A few drops of water may get past the key pad on top of a cleaning robot, and the main circuit board lies right below. We need a guard between them.

Origin: the body's middle; y rearward, heights from the floor. The keys' opening spans x ±32 and y -86 to -68. The circuit board's top is at 58.6 mm. A plastic shelf with its top at 67 mm carries a wall whose rear face is at y -94 out to x ±26 and then slants back, to y -87.7 at x ±46. The shelf ends 11 mm behind that face. Posts, 6.4 mm across, stand at (±60, -76.5). The key board lies right under the keys and spans x ±43 and y -88 to -66. Its underside is at 73 mm, with sockets below it.

The guard must insulate, since live parts lie on both sides. 50,000 robots a year, one guard each.

There are only a few millimetres between the shelf and the key board's sockets, so the guard is a flat sheet, 0.5 mm thick. PET insulates, takes up hardly any water and is cut on a steel-rule die.

It is glued to the shelf along its front edge, over about 10 mm, and reaches freely over the circuit board for up to 28 mm more. Over that length it sags by far less than 0.1 mm under its own weight. The sheet spans x ±46 and ends at y -55, so it passes the keys' opening by 14 mm at the sides and 13 mm behind. Drops land on the key board first and drip from its edge, which the sheet passes by only 3 mm at the sides and by 11 mm behind. At the sides that is too little: a drop of 0.05 ml lies about 6.5 mm across on PET, so it reaches 3.3 mm to each side and can run over the edge. The sheet must be widened to x ±52, with the slant of its front carried on to y -85.1. It then passes the key board by 9 mm at the sides and clears the posts by 4.8 mm. Its front corners are cut off to follow the slanting wall, and it stays clear of the posts. It has no rim. It catches drops that then dry, and a spill would run over its edge.

The part in CadQuery (millimetres):

```python
"""Splash sheet. x and y are the robot's; z = 0 is the sheet's underside, which lies on the shelf, 67 mm from the floor."""

import cadquery as cq


def make_splash_sheet():
    return (
        cq.Workplane("XY")
        .polyline([(-26, -93.4), (26, -93.4), (46, -87), (46, -55), (-46, -55), (-46, -87)])
        .close()
        .extrude(0.5)
        .edges("|Z")
        .fillet(2)
    )


result = make_splash_sheet()
```
